- Closes the gap between the tip of a scroll compressor's spiral wall and the floor opposite. Two per machine, one in each spiral: 600,000 a year.
- Groove in the tip: 2 mm wide, 2 mm deep, round at both ends.
- Its centreline is a chain of fourteen 45° arcs. The first has a radius of 9.56 mm, and each next one is 2.125 mm larger, up to 37.19 mm. The centres step round an octagon with 2.125 mm sides.
- The gap over the tip is 0.1 mm. Gas in the groove must be able to lift the seal across it.
- The floor, bare aluminium in both spirals, slides past at up to 3.8 m/s, with oil, at up to 130 °C, in R-134a.

The seal has to float, so it is smaller than its groove: 1.85 mm wide and 1.9 mm high. That gives 0.075 mm on each side for gas to get underneath, and 0.2 mm of lift to the opposite floor. Even when lifted, 1.8 mm stays in the groove.

The material is a PPS bearing grade with carbon fibre and PTFE. It stands the heat, oil and refrigerant, and can be injection moulded flat in its final curve. So can PPS-GF40, but its glass fibres scour bare aluminium, so it would wear the floors that it should seal. The model below is the finished seal; the mould is cut larger by the shrinkage of the chosen grade. The section is the same all along, without draft, so one part serves both spirals.

The strip is about 257 mm long and fills from one end. A gate on a flank or on the top would leave a mark on a sealing face. The outer end is therefore cut to a flat, 1.3 mm short of the groove's end, and takes the gate; a 0.5 mm stub there touches nothing. The inner end is round like the groove.

The part in CadQuery (millimetres):

```python
"""Tip seal, moulded in a PPS bearing grade with carbon fibre and PTFE; drawn at its finished size, without shrinkage."""

import cadquery as cq
from math import cos, radians, sin

PITCH = 17
START_ANGLE = 315
START_R = 4.25
TIP_ARCS = (2, 16)
TIP_W = 2
TIP_SEAL_H = 1.9
TIP_END_Y = -28.5  # a seal's outer end is a flat that stands 1.3 clear of its groove's end and takes the gate


def polar(r, angle):
    return cq.Vector(r * cos(radians(angle)), r * sin(radians(angle)))


def flank(offset, first, last):
    """Arcs (start, middle, end) of the fixed spiral, at an offset outward from the wall's middle."""
    side, arcs = PITCH / 8, []
    for k in range(first, last):
        angle = START_ANGLE - 45 * k
        centre = polar(side / 2 / sin(radians(22.5)), angle - 112.5)
        arcs.append([centre + polar(START_R + (k + 0.5) * side + offset, angle - a) for a in (0, 22.5, 45)])
    return arcs


def tip_strip(width):
    outside, inside = flank(width / 2, *TIP_ARCS), flank(-width / 2, *TIP_ARCS)
    strip = cq.Workplane("XY").moveTo(outside[0][0].x, outside[0][0].y)
    for _, middle, end in outside:
        strip = strip.threePointArc(middle, end)
    strip = strip.tangentArcPoint(inside[-1][2], relative=False)
    for start, middle, _ in reversed(inside):
        strip = strip.threePointArc(middle, start)
    return strip.tangentArcPoint(outside[0][0], relative=False).close()


beyond_end = cq.Workplane("XY").box(100, 20, 10).translate((0, TIP_END_Y - 10, 0))

result = tip_strip(TIP_W - 0.15).extrude(TIP_SEAL_H).cut(beyond_end)
```
